- Keeps a vacuum oven's window pane in its carrier, and draws it off the gasket as the door opens. One at the top edge, one at the bottom.
- Datum: the pane's front face (y = 0, rear positive) and its edge (z = 0, outward positive). The glass is 12 mm thick.
- A silicone channel, 264 mm long and 2 mm thick, wraps the edge and laps 8 mm over both faces.
- The carrier's rear face is at y = -2 and reaches out to z = 22. It has M4 threads at z = 12, at mid-width and 110 mm to each side.
- The gasket's edge lies at z = -14. Under vacuum its body comes within 2.4 mm of the glass, so nothing thicker may reach over it.
- The lower one bears the pane: 2.45 kg, 24 N.
- Hot, and close to the samples' way in: no paint or zinc.
- Yearly need: 800.

Glass must not touch metal, and a broken pane must be easy to change. So the clip holds the pane only through the silicone, and three screws free it.

It is a strip of 1.2 mm stainless 304, laser cut and folded twice: a tab on the carrier up to z = 19, a bridge over the padded edge, and a lip behind the glass. The lip's inner face is at y = 14, which is 12 mm of glass and 2 mm of pad.

The lip stands 3.2 mm behind the glass, more than the 2.4 mm left over the gasket. It therefore ends at z = -8, level with the pad, and passes 6 mm outside the gasket.

The clip is as long as the pad, 264 mm, so the weight is spread: 24 N x 7.4 mm / 63 mm³ is about 3 MPa at the bend. Three 4.5 mm holes take the M4 screws. Stainless steel needs no paint or zinc.

The model, in FreeCAD:

```python
"""Glass clip."""

import FreeCAD as App
import Part
from FreeCAD import Vector
import math

CLEAR = {3: 3.4, 4: 4.5, 5: 5.5, 6: 6.6}
GLASS_T = 12
PAD_T = 2
PAD_L = 264
CARRIER_LAP = 8
GLASS_CLIP_T, CLIP_SCREWS = 1.2, [(x, 12) for x in (-110, 0, 110)]  # from the glass's edge


def point(y, z):
    """A point of the section, at the clip's left end."""
    return Vector(-PAD_L / 2, y, z)


def bend(centre, r, start, end):
    """Start, middle and end of a bend's arc, with angles from +y towards +z."""
    angles = [math.radians(a) for a in (start, (start + end) / 2, end)]
    return [centre + Vector(0, r * math.cos(a), r * math.sin(a)) for a in angles]


rear = GLASS_T + PAD_T
t = GLASS_CLIP_T

# Section of the folded sheet, with inside radius t
upper = point(-PAD_T + 2 * t, PAD_T + 2 * t)
lower = point(rear - t, PAD_T - t)
a = bend(upper, 2 * t, 180, 270)
b = bend(lower, t, 90, 0)
c = bend(lower, 2 * t, 0, 90)
d = bend(upper, t, 270, 180)
top = [point(-PAD_T + t, 19), point(-PAD_T, 19)]
bottom = [point(rear, -CARRIER_LAP), point(rear + t, -CARRIER_LAP)]

section = Part.Wire([
    Part.makeLine(top[1], a[0]),
    Part.Arc(*a).toShape(),
    Part.makeLine(a[2], b[0]),
    Part.Arc(*b).toShape(),
    Part.makeLine(b[2], bottom[0]),
    Part.makeLine(bottom[0], bottom[1]),
    Part.makeLine(bottom[1], c[0]),
    Part.Arc(*c).toShape(),
    Part.makeLine(c[2], d[0]),
    Part.Arc(*d).toShape(),
    Part.makeLine(d[2], top[0]),
    Part.makeLine(top[0], top[1]),
])
part = Part.Face(section).extrude(Vector(PAD_L, 0, 0))

# Screw holes through the front leg
for x, z in CLIP_SCREWS:
    part = part.cut(Part.makeCylinder(CLEAR[4] / 2, t + 2, Vector(x, -PAD_T - 1, z), Vector(0, 1, 0)))

result = part
Part.show(result)
```
